An angle sensor's outer ring has to be turned by hand to its zero, then locked there for good. Three of your clamps do the locking, which makes 4,500 a year.

The ring is 37 mm across, with a 0.3 mm chamfer on its edge. Two slots for a pin spanner, 3 mm wide and 1.8 mm deep, are cut into that edge. It sits in a bore and stands 2 mm above the face round it. Three M3 threads in that face lie on a 44 mm circle about the ring's centre. The pan heads are 5.6 mm across. A sheet-metal bracket, 1.2 mm thick, lies on the same face and keeps at least 4 mm away from each screw's centre. With the screws loose, the ring must turn without catching. The place is dry and warm, and the motor vibrates, so the screws go in with medium-strength locking compound.

A round clamp works at any angle, so nobody has to line it up while holding the sensor at zero. It is a stepped washer, turned and parted off from free-cutting steel bar in one set-up, then zinc-plated.

The rim is 10 mm across. With the screw 3.5 mm outside the ring, it reaches 1.5 mm over the edge, past the chamfer. There it spans nearly 6 mm of the ring's top, so it can't drop into a 3 mm slot. The rim is 1.5 mm thick and passes above the bracket.

The hub is 6.6 mm across, which clears the ring by 0.2 mm and the bracket by 0.7 mm when the clamp is centred on its screw. The 3.4 mm hole lets it shift by 0.2 mm, so a loose hub may just touch the ring; being round, it is pushed aside and doesn't catch, even at a slot. The hub is 1.75 mm long where the ring stands 2 mm proud. So the screw always presses the rim onto the ring, and the far edge of the hub comes down as a heel. A hub of the full 2 mm could rest on the face and leave the ring loose.

The part in CadQuery (millimetres):

```python
"""Resolver clamp. The hub is shorter than the resolver stands proud, so the rim presses on the resolver and the hub's far edge is its heel.

Drawn upside down: z = 0 is the rim's underside, which lies on the ring, and z runs down toward the face.
"""

import cadquery as cq

CLEARANCE = {3: 3.4, 4: 4.5, 5: 5.5}
EDGE = 0.3
RESOLVER_PROUD = 2
CLAMP_D, CLAMP_T, CLAMP_HUB_D, CLAMP_HUB_L = 10, 1.5, 6.6, RESOLVER_PROUD - 0.25


clamp = (
    cq.Workplane("XY")
    .circle(CLAMP_D / 2)
    .extrude(-CLAMP_T)
    .faces(">Z")
    .workplane()
    .circle(CLAMP_HUB_D / 2)
    .extrude(CLAMP_HUB_L)
    .faces(">Z")
    .edges()
    .chamfer(EDGE)
    .faces(">Z")
    .workplane()
    .hole(CLEARANCE[3])
)

result = clamp
```
